When a pedal's hood rides over two rollers, this sliding part is pressed on to a castor's polyurethane tread. Yearly need: 800.

Radial distances are from the axle with the brake on; sideways ones from the wheel's middle.
- Wheel: crowned, radius 62.5 mm, 50 mm wide. Press 1.5 mm into the crown with 1 kN; released, the part rises 3.3 mm.
- Rollers: 19 x 6 mm ball bearings on 6 mm pins, axes at 65.3 mm, middles 33.5 mm to each side.
- Hood: flat, tilting up to 20 degrees, and may touch only the rollers. Its cheeks are 80.9 mm apart inside.
- Guides: two ears, 26.5 to 31.3 mm to each side, with radial slots 10.33 mm wide and floors at 31 mm.
- Return springs: 4.6 mm diameter, seated in the ears at 29 mm, 14 mm long.
- Stop: an M5 screw from one side at 49.5 mm.
- Grit and damp.

An arch laser-cut from flat plate straddles the wheel, carries a roller on each side and slides in both slots. Plate of 9.53 mm S355, used as rolled, has 0.8 mm of play in the slots.

The arch is 52 mm wide, 1 mm clear of each flank. Its flat roof lies at 61 mm, which gives the 1.5 mm squeeze, and the sloped corners stay 1 mm off the crown.

Each roller presses with 500 N, 33.5 mm from the middle: 16.8 Nm. The roof is 11.8 mm deep there and sees about 75 MPa. Its top stays 2 mm below the rollers' tops, so the tilted hood clears it.

The legs end 6 mm above the spring seats; pockets 8 mm deep make up the springs' 14 mm. The legs are 79.9 mm apart outside, so the pedal's cheeks keep the shoe central.

The pin holes are reamed, one leg is tapped M5, and the shoe is zinc-plated.

The part in build123d (millimetres):

```python
"""Brake shoe. Drawn about the axle, with the brake on"""

import math
from build123d import *

PLATE = 9.53
SHEET = 3.04
SIDES = (-1, 1)
WHEEL_R = 62.5
WHEEL_W = 50
PEDAL_W = 87
GAP = 0.5
PEDAL_Z = 139.5
PEDAL_SWING = 20
HOOD_R, LEAN, PEDAL_IN = PEDAL_Z - SHEET - WHEEL_R, math.radians(PEDAL_SWING), PEDAL_W - 2 * SHEET
ECCENTRIC = 2.5
ROLLER_BORE = 6
ROLLER_D = 19
ROLLER_Y = 30
PIN_DEPTH = 12
ROLLER_R = HOOD_R - ROLLER_D / 2 + ECCENTRIC * math.sin(LEAN)  # from the axle, with the brake on
SHOE_W, SHOE_END_R, SHOE_TOP_R, SHOE_CORNER, SQUEEZE = PEDAL_IN - 2 * GAP, 35, ROLLER_R + 7.5, 10, 1.5  # 1 kN on the tread
POCKET_D, POCKET_DEPTH, POCKET_Y = 5, 8, 29.6
STOP_R = 49.5
RISING, CUT = (Align.CENTER, Align.MIN), Mode.SUBTRACT

with BuildPart() as shoe:
    with BuildSketch():
        with Locations((0, SHOE_END_R)):
            Rectangle(SHOE_W, ROLLER_R - ROLLER_D / 2 - 2 * GAP - SHOE_END_R, align=RISING)
            Rectangle(2 * ROLLER_Y, SHOE_TOP_R - SHOE_END_R, align=RISING)
        with BuildSketch(mode=CUT) as arch:  # its flat roof bears on the tread's crown
            Rectangle(WHEEL_W + 2, WHEEL_R - SQUEEZE, align=RISING)
            chamfer(arch.vertices().group_by(Axis.Y)[-1], SHOE_CORNER)
    extrude(amount=PLATE)
    with Locations(*[Plane((s * POCKET_Y, SHOE_END_R, PLATE / 2), z_dir=(0, -1, 0)) for s in SIDES]):
        Hole(POCKET_D / 2, POCKET_DEPTH)
    with Locations(*[Plane((s * ROLLER_Y, ROLLER_R, PLATE / 2), z_dir=(s, 0, 0)) for s in SIDES]):
        Hole(ROLLER_BORE / 2, PIN_DEPTH)
    with Locations(Plane((-SHOE_W / 2, STOP_R, PLATE / 2), z_dir=(-1, 0, 0))):
        Hole(5 / 2, SHOE_W / 2)  # tapped M5

result = shoe.part
```
